Between engine and rotor of a flail mower, a short shaft takes power from one belt and hands it to the next. All distances are to the right of the machine's middle, in mm.

- Inner bearing: inner ring from 246 to 284. Outer bearing: inner ring from 515 to 553. Both have 30 bores and lock with grub screws.
- Driven pulley, hub from 121.5 to 184.5; driving pulley, hub from 556 to 619. Both have 30 bores and keyways for 8 x 7 x 50 keys.
- The plates behind the bearings have 40 holes. The shaft is pushed in from the right, before the pulleys go on.
- 35 N m at 3210 rpm. The first belt pulls with about 1.5 kN at 153.
- The bearings' supports are welded, so their spacing varies by about a millimetre.
- 300 a year.

The first pulley overhangs its bearing by 109 mm, which settles the diameter. 1.5 kN there gives 164 N m, and on a 30 mm shaft that is 62 MPa of rotating bending. C45 bright bar carries this, so the journals can keep the bearings' 30 mm.

The shaft is 497.5 mm long and ends flush with both pulley hubs. Between the bearings it stays at 35 mm, which is stiffer and gives two shoulders while still passing the 40 mm holes. The inner shoulder, at 284.2 mm, stops against the inner bearing and fixes the shaft's place. The outer one stops 1.5 mm short of its bearing, so the welded supports may vary without loading the bearings sideways.

Each journal has a keyway 8 mm wide, 4 mm deep and 50 mm long, centred under its pulley. Neither reaches the bearing section, where the bending is highest. Both journals are turned, and 1 mm chamfers lead the bearings on.

The model, in build123d:

```python
"""Cross shaft. z is the distance to the right of the machine's middle."""

from build123d import *

KEY_W = 8
KEY_L = 50
KEY_SHAFT = 4
PLATE_X, PLATE_T = 505, 8
PLATE_OUT = PLATE_X + PLATE_T
ARM_X = 236
ARM_T = 8
ARM_OUT = ARM_X + ARM_T
SHAFT_D, SHOULDER_D, FLOAT = 30, 35, 1.5  # the outer shoulder stands off its bearing by FLOAT
UCF_BACK = 2.1
UCF_H = 40.2
PULLEY_W = 63
CHARGE_HUB_L = 25.5
PK_RIM = 46
CRANK_SHOULDER = -96
FIRST_X = CRANK_SHOULDER - CHARGE_HUB_L - PULLEY_W / 2
ROLLER_W = 62
ROLLER_OFF = 27
SLIDE_T = 8
RIBBED_X = -PLATE_OUT - SLIDE_T - ROLLER_OFF - ROLLER_W / 2
SECOND_X = RIBBED_X - (PULLEY_W - PK_RIM) / 2


def turned(*profile):
    """A body about z from corners (diameter, z) or (diameter, z, chamfer)."""
    with BuildPart() as body:
        with BuildSketch(Plane.XZ) as section:
            Polygon(*[(c[0] / 2, c[1]) for c in profile], align=None)
            for d, z, size in (c for c in profile if len(c) > 2):
                chamfer(section.vertices().sort_by_distance((d / 2, z, 0))[0], size)
        revolve(axis=Axis.Z)
    return body.part


def key_seat(d, z):
    """A DIN 6885 keyway in a shaft along z, in the open part."""
    with BuildSketch(Plane((d / 2 - KEY_SHAFT, 0, z), x_dir=(0, 0, 1), z_dir=(1, 0, 0))) as seat:
        SlotOverall(KEY_L, KEY_W)
    extrude(seat.sketch, amount=KEY_SHAFT + 1, mode=Mode.SUBTRACT)


start, end, inner, outer = -FIRST_X - PULLEY_W / 2, PULLEY_W / 2 - SECOND_X, ARM_OUT + UCF_H, PLATE_OUT + UCF_BACK - FLOAT
with BuildPart() as shaft:
    add(turned((0, start), (SHAFT_D, start, 1), (SHAFT_D, inner), (SHOULDER_D, inner), (SHOULDER_D, outer), (SHAFT_D, outer), (SHAFT_D, end, 1), (0, end)))
    for x in (FIRST_X, SECOND_X):
        key_seat(SHAFT_D, -x)

result = shaft.part
```
